The base axis of a machining arm is stopped by a block that slides along a rod until it meets a buffer. This job is the rod.

- It sits in two cast lugs, each 44 mm thick with a 50 mm bore. The lugs' inner faces are 418 mm apart.
- The block (50 mm bore, 80 mm long) slides on it between two polyurethane buffers that surround it.
- A vertical M10 set screw enters the middle of each lug from above and can reach 5 mm into the bore.
- In a full-speed stop the block drags along the rod with 24 kN and bends it by about 6 kNm at mean force, between the lugs.
- It must push in from one end through lugs, buffers and block.
- Chips and coolant spray. 300 a year.

Bending decides the material. On a 50 mm round, 6 kNm gives 6,000,000 / 12,200 = about 490 MPa, and the peak will be higher. So I take heat-treated 42CrMo4 bar, and expect to change the rod after a full-speed stop.

It is turned, then ground between centres to 49.88 mm. That leaves 0.12 mm in the 50 mm bores, enough to push it through both lugs and let the block slide. It is 506 mm long, flush with the lugs' outer faces, with 2 mm chamfers to lead it in.

The drag of 24 kN would push a plain rod out past the points of its screws. Two grooves, 10.5 mm wide and 4.9 mm deep, lie 22 mm from the ends, under the screws, so each screw holds by its side. They run all round, so the rod needs no turning to line up. Both lie inside the lugs, away from the bending.

The model, in FreeCAD:

```python
"""Stop rod."""

import FreeCAD as App
import Part
from FreeCAD import Vector


def groove(top, floor, z, wide):
    ring = Part.makeCylinder(top + 1, wide, Vector(0, 0, z))
    return ring.cut(Part.makeCylinder(floor, wide + 2, Vector(0, 0, z - 1)))


SLIDE = 0.06  # off the rod's radius, for its play in the bores of lugs and block
STOP_ROD = 50
STOP_LONG = 80
STOP_TRAVEL = 69
STOP_GAP = 100
STOP_LUG_T = 44
STOP_LUG = STOP_LONG / 2 + STOP_TRAVEL + STOP_GAP
STOP_BAR_R, STOP_BAR_LONG = STOP_ROD / 2 - SLIDE, 2 * (STOP_LUG + STOP_LUG_T)
STOP_GROOVE_R, STOP_GROOVE_WIDE = 20, 10.5  # a set screw reaches into each groove, and holds the rod endwise against the block's drag
STOP_GROOVES = [groove(STOP_BAR_R, STOP_GROOVE_R, z - STOP_GROOVE_WIDE / 2, STOP_GROOVE_WIDE) for z in (STOP_LUG_T / 2, STOP_BAR_LONG - STOP_LUG_T / 2)]

piece = Part.makeCylinder(STOP_BAR_R, STOP_BAR_LONG)
piece = piece.makeChamfer(2, [e for e in piece.Edges if isinstance(e.Curve, Part.Circle)])
for tool in STOP_GROOVES:
    piece = piece.cut(tool)

result = piece
Part.show(result)
```
